Solar panels on a satellite swing open once in orbit, and a few dozen times in ground tests, on hinges that each need a removable pin; 24 are used a year. Each hinge has four aluminium lugs, 4 mm thick and reamed to 6 mm, in two pairs with 0.1 mm of play in each, whose outer faces are 46 mm apart, with a plastic spring arbor of 6.2 mm bore between the pairs. The pin must go in from one side after the panel is hung, stay put through launch vibration, run without wet grease in vacuum, and stand 2 kN across the hinge if a panel rebounds on its latch.

With entry from one side only, the pin gets a head at one end and a clip groove at the other. It is turned from stainless 303, which machines cleanly and needs no plating; a dry molybdenum disulphide film lubricates it.

The shank is 5.93 mm, 0.07 mm under the lugs' bores, which leaves room for the film. At 2 kN each pair of lugs passes 1 kN over 4.1 mm between their middles: 4,100 N mm on a section modulus of 20.5 mm³ is 200 MPa, below the steel's yield of about 240 MPa.

The head is 9 mm across and 2 mm thick. The groove, 5 mm in diameter and 0.8 mm wide for a standard E-clip, starts 46.2 mm from the head, so the lugs are never pinched. A 0.5 mm chamfer leads the pin through the four bores, and a centre hole in the end supports the slender shank while it is turned.

CAD program (build123d, mm):

```python
"""Hinge pin."""

from build123d import *

LEAF_HALF = 23
PIN_D = 5.93
PIN_GROOVE = 5


def turn(*outline):
    """Revolves an outline of (radius, height) about z."""
    with BuildSketch(Plane.XZ) as section:
        Polygon(*outline, align=None)
    revolve(section.sketch, Axis.Z)


PIN_HEAD, GROOVE_Z, GROOVE_W, PIN_END = (9, 2), -LEAF_HALF - 0.2, 0.8, -LEAF_HALF - 3.5  # groove for DIN 6799 5

r, head, top = PIN_D / 2, PIN_HEAD[0] / 2, LEAF_HALF + PIN_HEAD[1]
with BuildPart() as pin:
    turn((0, PIN_END + 1.8), (1.04, PIN_END), (r - 0.5, PIN_END), (r, PIN_END + 0.5), (r, GROOVE_Z - GROOVE_W), (PIN_GROOVE / 2, GROOVE_Z - GROOVE_W),
         (PIN_GROOVE / 2, GROOVE_Z), (r, GROOVE_Z), (r, LEAF_HALF), (head, LEAF_HALF), (head, top), (0, top))

result = pin.part
```
